- Left rear leg of a folding step ladder, leaning 26° when open. Stations run along its axis from the floor.
- Two crossbars butt against its inner side, centred at 241 and 582.4 mm. Each end has two 3.8 mm screw ports, 12 mm above and below the centre.
- Also on the inner side: a knee brace with holes at 81 and 100 mm, a link pivot at 266 mm, and a crossbar saddle with its hole at 607.4 mm.
- A hinge head plugs into the top and seats at 823.3 mm; its hole is at 811.3 mm. A foot with a 5 mm sole pushes on below; its hole is at 27 mm. Both are shaped to suit.
- The link pivot and hinge head use 4.8 mm fasteners, the brace, saddle and foot 4 mm ones.
- Loads: 113 N·m fore and aft at the upper crossbar, and 1.5 times that at proof load, when the head pulls on its fastener with up to 1,220 N.
- Folded, 25 mm of depth is free. Indoors. 60,000 a year.

Bending at the upper crossbar governs, within little depth. A 6063-T6 extrusion 20 mm deep and 38 mm wide, with 1.2 mm faces and 1.4 mm sides, has a section modulus of about 900 mm³: 126 MPa, and 189 at proof load, or about 198 with the thrust along the leg. The alloy yields at 170 to 215, so a test must settle that. The holes lie near the neutral axis.

Screws must reach the crossbars' ports through a closed tube. So the outer wall has a 10 mm access hole opposite each 5.2 mm hole in the inner wall, and a 4.8 mm tapping screw clamps the inner wall alone, without crushing the tube.

Everything else is blind riveted from the inner side, through 4.1 and 4.9 mm holes. At the hinge head the wall sees 1,220 / (4.8 × 1.4) = 182 MPa in bearing, which this alloy takes. The lower end is mitred at 26° to sit flat in the foot. The leg is sawn, jig drilled and anodised.

The part in CadQuery (millimetres):

```python
"""Left leg."""

from math import cos, radians, sin, tan
import cadquery as cq

LEFT = -1
TUBE_W, TUBE_D, TUBE_R = 38, 20, 2
FACE_WALL, SIDE_WALL = 1.2, 1.4
LINE_PITCH, LINE_W, LINE_DEEP = 13, 1.2, 0.3  # two grooves along each narrow side
TRACK = 392  # between the middles of the rails
INSIDE = (TRACK - TUBE_W) / 2
RAIL_LEAN, LEG_LEAN = -17.5, 26
STEP_AT, PITCH = 286, 294
PLATFORM_AT = STEP_AT + PITCH
HINGE_AT, HINGE_OUT = 798, 12  # the pin stands off the rail's back, in the plane of the leg's front
LOWER_BAR_AT = 241
SPREADER_AT = 266  # the legs then fold parallel to the rails
HEAD_H = 21
HEAD_RIVET = 33
CAP_HOLE = 10
BRACE_RISE = 96
BRACE_LEG_RIVETS = (29, 48)
BAR_UP = 16.5
BAR_DOWN = 16
BAR_SCREW = 12
SADDLE_T = 2
SADDLE_RIVET = 25
SADDLE_DRAFT = 0.5
PLATE_DOWN = 13
TIE_T = 3
SPREADER_T = 2
WASHER_T = 1
SPACER_T = 3
COLLAR_L = 3
SPREADER_Y = INSIDE - COLLAR_L - SPREADER_T  # inner faces, from the middle of the ladder
TIE_Y = SPREADER_Y - SPACER_T - TIE_T
TREAD_Y = TIE_Y - WASHER_T  # outer face of a side plate
RIVET_HOLE = 4.1
BIG_RIVET_HOLE = 4.9
BAR_SCREW_HOLE = 5.2
SOLE = 5
FOOT_RIVET = 15
FOOT_H = {RAIL_LEAN: 35, LEG_LEAN: 42}
RAIL = cq.Location((0, 0, 0), (0, 1, 0), RAIL_LEAN)
PLATFORM = (RAIL * cq.Location((0, 0, PLATFORM_AT))).toTuple()[0]
HINGE = (RAIL * cq.Location((-TUBE_D / 2 - HINGE_OUT, 0, HINGE_AT))).toTuple()[0]
LEG_L = HINGE[2] / cos(radians(LEG_LEAN)) + TUBE_D / 2 * tan(radians(LEG_LEAN))
LAND_AT = INSIDE - SADDLE_T - TREAD_Y
LANDING = SADDLE_T - LAND_AT * tan(radians(SADDLE_DRAFT))  # the pad's height under a side plate
UPPER_BAR_AT = (PLATFORM[2] - PLATE_DOWN - LANDING) / cos(radians(LEG_LEAN)) - BAR_UP
BAR_SCREWS = [bar + way * BAR_SCREW for bar in (LOWER_BAR_AT, UPPER_BAR_AT) for way in (-1, 1)]
BRACE_AT = LOWER_BAR_AT - BAR_DOWN


def floor(lean):
    """The floor as a leaning tube sees it."""
    a = radians(lean)
    return cq.Plane(origin=(0, 0, 0), xDir=(cos(a), 0, sin(a)), normal=(-sin(a), 0, cos(a)))


def rounded_bar(d, w, r, length):
    return cq.Workplane("XY").rect(d, w).extrude(length).edges("|Z").fillet(r)


def tube_blank(length):
    outer = rounded_bar(TUBE_D, TUBE_W, TUBE_R, length)
    inner = rounded_bar(TUBE_D - 2 * FACE_WALL, TUBE_W - 2 * SIDE_WALL, TUBE_R - FACE_WALL, length)
    lines = cq.Workplane("XY").rarray(LINE_PITCH, TUBE_W, 2, 2).rect(LINE_W, 2 * LINE_DEEP).extrude(length)
    return outer.cut(inner).cut(lines)


def side_holes(side, stations, d, depth=2 * SIDE_WALL):
    """Holes in a tube's narrow side, from its face inward."""
    return (
        cq.Workplane("XZ", origin=(0, side * TUBE_W / 2, 0))
        .pushPoints([(0, at) for at in stations])
        .circle(d / 2)
        .extrude(side * depth)
    )


side = LEFT
top = LEG_L - HEAD_H
lean = LEG_LEAN
riveted = [
    FOOT_H[LEG_LEAN] - FOOT_RIVET,
    UPPER_BAR_AT + SADDLE_RIVET,
    *(BRACE_AT - BRACE_RISE - at for at in BRACE_LEG_RIVETS),
]

below_sole = cq.Workplane(floor(lean)).workplane(offset=SOLE).rect(100, 100).extrude(-50)

result = (
    tube_blank(top)
    .cut(below_sole)
    .cut(side_holes(side, BAR_SCREWS, CAP_HOLE, 6))
    .cut(side_holes(-side, BAR_SCREWS, BAR_SCREW_HOLE))
    .cut(side_holes(-side, riveted, RIVET_HOLE))
    .cut(side_holes(-side, (SPREADER_AT, LEG_L - HEAD_RIVET), BIG_RIVET_HOLE))
)
```
